The hinge pin of a suspension rocker in a floor robot.

- Fork: two aluminium cheeks, 76 mm over their outsides and 52.4 mm apart, with reamed 12 mm bores.
- Rocker between them: two lined bronze bushes, 12 mm bore and 12 mm long, one at each end of a boss 50 mm wide.
- Load 1700 N across the pin, shocks included, of which up to 1400 N at one end of the boss. The rocker swings 3° each way, all day.
- Goes in from one side and comes out again for service, with hand tools.
- At most 10 mm may stand out beyond each cheek.
- Must not work its way out.
- Dry grease-free running; some damp.
- Yearly need: 1000.

With 1400 N at one end and about 13 mm between the middle of a bush and the middle of its cheek, the pin bends with 18 N m. At 12 mm that is about 109 MPa, so plain C45 steel, turned from bar, is ample and needs no hardening for a 3° swing in lined bushes.

The shank is 11.96 mm in diameter: it slides through the reamed bores by hand and still fits the bushes closely. A head of 16 x 2.5 stops it on one side. On the other, a groove 9 mm in diameter takes a standard retaining clip, 0.6 mm clear of the cheek, so the clip has room to go on, and it comes off with pliers. The pin ends 4.7 mm beyond the cheek, with a 0.8 mm chamfer to find the bores. Blackening gives light protection and adds almost no thickness.

The part in CadQuery (millimetres):

```python
"""Pivot pin."""

import cadquery as cq

PIN_D = 12
PIN_PLAY = 0.04
CLEVIS_W = 76
CLIP = (9, 18.5, 1.1)  # DIN 6799
PIN_R, PIN_GROOVE_Z = (PIN_D - PIN_PLAY) / 2, -CLEVIS_W - 0.6
PIN_END = PIN_GROOVE_Z - CLIP[2] - 3
PIN_PROFILE = [(0, PIN_END), (PIN_R - 0.8, PIN_END), (PIN_R, PIN_END + 0.8), (PIN_R, PIN_GROOVE_Z - CLIP[2] - 0.05), (CLIP[0] / 2, PIN_GROOVE_Z - CLIP[2] - 0.05),
               (CLIP[0] / 2, PIN_GROOVE_Z), (PIN_R, PIN_GROOVE_Z), (PIN_R, 0), (8, 0), (8, 2.5), (0, 2.5)]

result = cq.Workplane("XZ").polyline(PIN_PROFILE).close().revolve(360, (0, 0), (0, 1))
```
